This sliding stem carries a suction cup's load up to a fixed bushing and its air up to a hose fitting. The lower shoulder is the datum; heights run upward.

- Below: a block with an M5 × 0.5 socket, threaded 6.8 mm deep, with a 3 mm air bore beneath.
- Bushing, with the stem fully out: hexagonal bore 6.1 mm across flats from 10.3 to 23 mm, then a round counterbore 8 mm across up to its top at 29 mm. It moves down by up to 10.3 mm.
- The stem hangs in the bushing and takes 100 N there.
- Hose fitting on top: M5 × 0.8 stud reaching 4 mm in, on a washer 8 mm across that must never touch the bushing. Removing it must not free the stem.
- Air way at least 2.5 mm.
- Rotation within 5°.
- Yearly need: 20,000.

The M5 port decides the shape. In the 6 mm hexagon that fits the bore it would leave 0.5 mm of wall, so the port goes in a round head 7.9 mm across, with 1.45 mm.

The head is also the stop. It hangs on the counterbore's floor at 23 mm with 12 mm² of contact, or 8 MPa at 100 N. The hose fitting plays no part in that, so it can be removed freely. At 6.2 mm high the head stands 0.2 mm above the bushing, which keeps the washer off it.

Cold heading forms the wide head and sizes the hexagon in one die, and C260 is ductile enough for it. Head and foot are then turned, and the 2.5 mm bore is drilled from both ends. A 1 mm relief under the head lets the stop face be turned clear of the flats.

The weakest section is the foot's relief, 4.3 mm outside and 2.5 mm inside: 9.6 mm², or 10 MPa at 100 N.

The model, in build123d:

```python
"""Top stem. Hollow; its lower shoulder stands on z = 0. The head is the stop, carries the load, and holds the M5 port and the seal's seat."""

import math
from build123d import *

M5 = 5
M5_DRILL = 4.2
M5_SINK_D = 5.2
FINE_CHAMFER = 0.4
SEAT_H = 4  # height of the block's seat, on which the lower shoulder stands
ROD_AF = 6  # the size of drawn hexagon bar
ROD_FACE_D = 6.4
FOOT_L = 6  # the threaded end in the block
FOOT_RELIEF_D = 4.3
STEM_RELIEF_L = 1
HEAD_BORE_D = 8  # the top stem's head runs in this counterbore of its bushing, and hangs on its floor
HEAD_BORE_L = 6
HEAD_PLAY = 0.1
HEAD_D = HEAD_BORE_D - HEAD_PLAY
HEAD_PROUD = 0.2  # keeps the sealing washer off the bushing
HEAD_H = HEAD_BORE_L + HEAD_PROUD
HEAD_EDGE = 0.2
HEAD_RELIEF_D = 5.9
TOP_THREAD_L = 5.2  # the port's thread lies wholly in the head
TOP_DRILL_L = 6.5
STEM_BORE = 2.5
BUSH_L = 16
TOP_SPRING_L = 17
TOP_ROD_L = TOP_SPRING_L - SEAT_H + BUSH_L + HEAD_PROUD  # from the block's seat to the sealing washer
HEAD_Z = TOP_ROD_L - HEAD_H


def turned(outline):
    """The half section between the axis and these (diameter, z) corners."""
    with BuildSketch(Plane.XZ, mode=Mode.PRIVATE) as section:
        Polygon((0, outline[0][1]), *[(d / 2, z) for d, z in outline], (0, outline[-1][1]), align=None)
    return section.sketch


def hexagon(across_flats, z=0, turn=0):
    """A hexagon at height z, with two flats square to y before it is turned."""
    with BuildSketch(Plane.XY.offset(z), mode=Mode.PRIVATE) as section:
        RegularPolygon(across_flats / 2, 6, major_radius=False, rotation=turn)
    return section.sketch


def corners_off(across_flats, height, face_d, angle=45):
    """Outline that chamfers a hexagon's corners, down to face_d at both ends."""
    clear_d = 1.2 * across_flats
    rise = (clear_d - face_d) / 2 * math.tan(math.radians(angle))
    return [(face_d, 0), (clear_d, rise), (clear_d, height - rise), (face_d, height)]


def foot_outline():
    """A stem's M5x0.5 end, from its tip up to the shoulder."""
    return [(M5 - 2 * FINE_CHAMFER, -FOOT_L), (M5, FINE_CHAMFER - FOOT_L), (M5, -STEM_RELIEF_L), (FOOT_RELIEF_D, -STEM_RELIEF_L), (FOOT_RELIEF_D, 0)]


def head_outline():
    """The top stem's head, from its stop face up to its sealing face."""
    face_d = HEAD_D - 2 * HEAD_EDGE
    return [(face_d, HEAD_Z), (HEAD_D, HEAD_Z + HEAD_EDGE), (HEAD_D, TOP_ROD_L - HEAD_EDGE), (face_d, TOP_ROD_L)]


relief_z = HEAD_Z - STEM_RELIEF_L
shank = corners_off(ROD_AF, HEAD_Z, ROD_FACE_D)[:2]
with BuildPart() as stem:
    extrude(hexagon(ROD_AF, -FOOT_L), amount=FOOT_L + relief_z)
    revolve(turned([*foot_outline(), *shank, (shank[-1][0], relief_z)]), axis=Axis.Z, mode=Mode.INTERSECT)
    revolve(turned([(HEAD_RELIEF_D, relief_z), (HEAD_RELIEF_D, HEAD_Z), *head_outline()]), axis=Axis.Z)
    with Locations((0, 0, TOP_ROD_L)):
        Hole(STEM_BORE / 2, FOOT_L + TOP_ROD_L)
        Hole(M5_DRILL / 2, TOP_DRILL_L)
        CounterSinkHole(M5 / 2, M5_SINK_D / 2, TOP_THREAD_L, 90)

result = stem.part
```
